An outrunner motor for a heavy drone has 42 magnets that turn round its stator. They need a ring behind them that holds them and closes their magnetic circuit.
- Magnets: bonded inside the ring on a diameter of 116.55 mm, 18.4 mm long.
- Above them an aluminium bell enters the ring with a spigot 116.55 mm across and 3 mm long, also bonded.
- Below them, the fixed base begins 3.5 mm under the magnets' lower edge. The ring must not touch it.
- Speed up to 3,300 rpm; torque up to 15 N m.
- The magnets weigh 105 g together.
- Keep it light: it hangs at the end of an arm and must change speed quickly.
- Outdoor air, with some damp; 480 a year.

The ring has to carry magnetic flux, which rules out aluminium and makes plain mild steel the natural choice. I turn it from tube in soft jaws, because a thin ring would be pinched out of round by hard ones.

Strength hardly matters. At 3,300 rpm the magnets pull outward with 716 N in all, which is 114 N of hoop tension, or 3 MPa in the section. The ring's own mass adds about as much.

Flux sets the wall. Each pole is only 8.7 mm wide, and half its flux turns each way, so 1.7 mm is enough to try. At 0.7 T in the gap that means about 1.8 T in the steel, close to saturation, so the motor's torque should be measured.

The bore is 116.6 mm, with 0.05 mm of play for adhesive, and the outside 120 mm. The length of 23 mm covers spigot and magnets, and ends 2 mm above the base. Blackening slows rust.

The part in FreeCAD (millimetres):

```python
"""Rotor ring. z = 0 is the axis of the drone's arm, 46 below the ring; the magnets' lower edge lies at z = 47.5, and the bell enters from above."""

import FreeCAD as App
import Part
from FreeCAD import Vector

MOTOR_D = 120
RING_BORE = 116.6
RING_Z = 46
RING_TOP = 69


base = Vector(0, 0, RING_Z)
height = RING_TOP - RING_Z
ring = Part.makeCylinder(MOTOR_D / 2, height, base).cut(Part.makeCylinder(RING_BORE / 2, height, base))
ring = ring.makeChamfer(0.3, [e for e in ring.Edges if isinstance(e.Curve, Part.Circle)])

result = ring
Part.show(result)
```
